This piece turns the corner between a robot's elbow joint and its forearm. Take the crossing of the joint axis (y) and the forearm axis (z) as datum.

The joint's seam lies at y 61.8 and the forearm's at z 80. Both are closed by V clamps over a lip with a 2 mm land and a 30° back. The lip is 93 mm outside and 87 at the neck at the joint, 71 and 65 at the forearm. Each seam has 11 face teeth at 30° pitch, 1.4 mm high with 30° flanks; the gap points to +z at the joint and to +x at the forearm. Rubber bands, 116 and 94 mm across, end 5.5 mm behind the seams.

Wires pass through the inside. Fast moves bend it with 118 Nm, and a rare overload with 204 Nm. Weight counts, as the shoulder lifts it. We need 4,000 a year.

The wires ask for a hollow bend, and weight for thin walls. Inside, it widens to 107 mm behind an 80 mm mouth and to 85 mm behind a 58 mm one, so no metal core could be drawn out. Hence gravity die casting in A356 on a sand core, with lips turned and teeth milled.

The skin runs through ovals that fan round the inner corner, from the joint's band to the forearm's. Its wall is 4 mm.

At the forearm's neck, 65 mm outside and 58 inside, 118 Nm gives 118,000 × 32.5 / 321,000 = 12 MPa. The harder place is the flat wall that leads this load out to the wider skin. It is therefore 8 mm thick, with a 5 mm fillet inside. The wall behind the wider joint lip stays at 4 mm. Fatigue at the forearm end is still to be tested.

The model, in CadQuery:

```python
"""Elbow."""

import math
import cadquery as cq

UPPER_OFFSET, FORE_OFFSET = 137.8, 7  # the tubes beside the base axis
LARGE_R, LARGE_OUT, LARGE_BAND = 58, 69, 11
FLANK, LAND, TEETH, TOOTH, CAVITY = 30, 2, 12, 1.4, 1.8  # clamped seam; one tooth is left out to clock it
ELBOW_R, ELBOW_REACH, ELBOW_WALL = 47, 80, 4
ELBOW_ENDS, ELBOW_ROOT = (ELBOW_WALL, 8), 5  # the walls behind its two lips, and the fillet behind the forearm's, which takes the arm's bending
ELBOW_SIDE = UPPER_OFFSET - LARGE_OUT - FORE_OFFSET


def tan(angle):
    return math.tan(math.radians(angle))


def cos(angle):
    return math.cos(math.radians(angle))


def sin(angle):
    return math.sin(math.radians(angle))


def clamp_sizes(r):
    """Radii of a clamped seam under a band of radius r: lip, neck and bore."""
    return r - 11.5, r - 14.5, r - 18


BIG, MID = clamp_sizes(LARGE_R), clamp_sizes(ELBOW_R)
SHOULDER = LARGE_BAND / 2
TOOTH_FOOT = CAVITY / tan(FLANK)


def lip(lip_r, neck_r, bore_r):
    """The clamping lip from its bore to its shoulder, under a seam at z = 0."""
    return (
        cq.Workplane("XZ")
        .polyline([
            (bore_r, 0),
            (lip_r, 0),
            (lip_r, -LAND),
            (neck_r, -LAND - (lip_r - neck_r) * tan(FLANK)),
            (neck_r, -SHOULDER),
            (bore_r, -SHOULDER),
        ])
        .close()
        .revolve(360, (0, 0, 0), (0, 1, 0))
    )


def teeth(lip_r, bore_r):
    """Face teeth that stand on a seam toward its +z."""
    tip = TOOTH_FOOT - TOOTH / tan(FLANK)
    tooth = (
        cq.Workplane("YZ")
        .polyline([(-TOOTH_FOOT, 0), (TOOTH_FOOT, 0), (tip, TOOTH), (-tip, TOOTH)])
        .close()
        .extrude(lip_r - bore_r + 3)
        .val()
    )
    pitch = 360 / TEETH
    row = (
        cq.Workplane("XY")
        .polarArray(bore_r - 2, pitch, 360 - 2 * pitch, TEETH - 1)
        .eachpoint(lambda place: tooth.moved(place))
    )
    return (
        cq.Workplane("XY", origin=(0, 0, -1))
        .circle(lip_r)
        .circle(bore_r)
        .extrude(CAVITY + 1)
        .intersect(row)
    )


ELBOW_SEAMS = (
    cq.Plane(origin=(0, ELBOW_SIDE, 0), xDir=(0, 0, 1), normal=(0, 1, 0)),
    cq.Plane(origin=(0, 0, ELBOW_REACH), xDir=(1, 0, 0), normal=(0, 0, 1)),
)


def elbow_body(wall=0):
    """The bend from the elbow joint (+y) to the forearm (+z): ovals that fan round the inner corner."""
    y0, z1, big, small = ELBOW_SIDE - SHOULDER, ELBOW_REACH - SHOULDER, LARGE_R - 0.3 - wall, ELBOW_R - 0.3 - wall
    ovals = []
    for angle in range(0, 91, 15):
        t = angle / 90
        rise, run = 0.88 * sin(angle) + 0.12 * t, 0.88 * cos(angle) + 0.12 * (1 - t)
        back = cq.Vector(0, y0 - (y0 + small) * rise, z1 - (z1 + big) * run)
        throat = cq.Vector(0, y0 - (y0 - small) * rise, z1 - (z1 - big) * run)
        centre, high = (back + throat) * 0.5, (throat - back) * 0.5
        wide = cq.Vector(big + (small - big) * t, 0, 0)
        turns = range(0, 360, 15)
        oval = cq.Edge.makeSpline(
            [centre + high * cos(a) + wide * sin(a) for a in turns],
            periodic=True,
            parameters=[float(k) for k in range(len(turns) + 1)],
        )
        ovals.append(cq.Wire.assembleEdges([oval]))
    body = cq.Workplane(obj=cq.Solid.makeLoft(ovals))
    if wall:
        size = 300
        side_end, top_end = ELBOW_ENDS
        room = (
            cq.Workplane("XY")
            .box(size, size, size, centered=(True, False, False))
            .translate((0, y0 - side_end - size, z1 - top_end - size))
        )
        body = body.intersect(room).faces(">Z").edges().fillet(ELBOW_ROOT)
    return body


result = elbow_body()
for seam, (lip_r, neck_r, bore_r), end in zip(ELBOW_SEAMS, (BIG, MID), ELBOW_ENDS):
    collar = lip(lip_r, neck_r, bore_r).union(teeth(lip_r, bore_r)).val().moved(cq.Location(seam))
    bore = cq.Workplane(seam).circle(bore_r).extrude(-(SHOULDER + end + 1))
    result = result.union(cq.Workplane(obj=collar)).cut(bore)
result = result.cut(elbow_body(ELBOW_WALL))
```
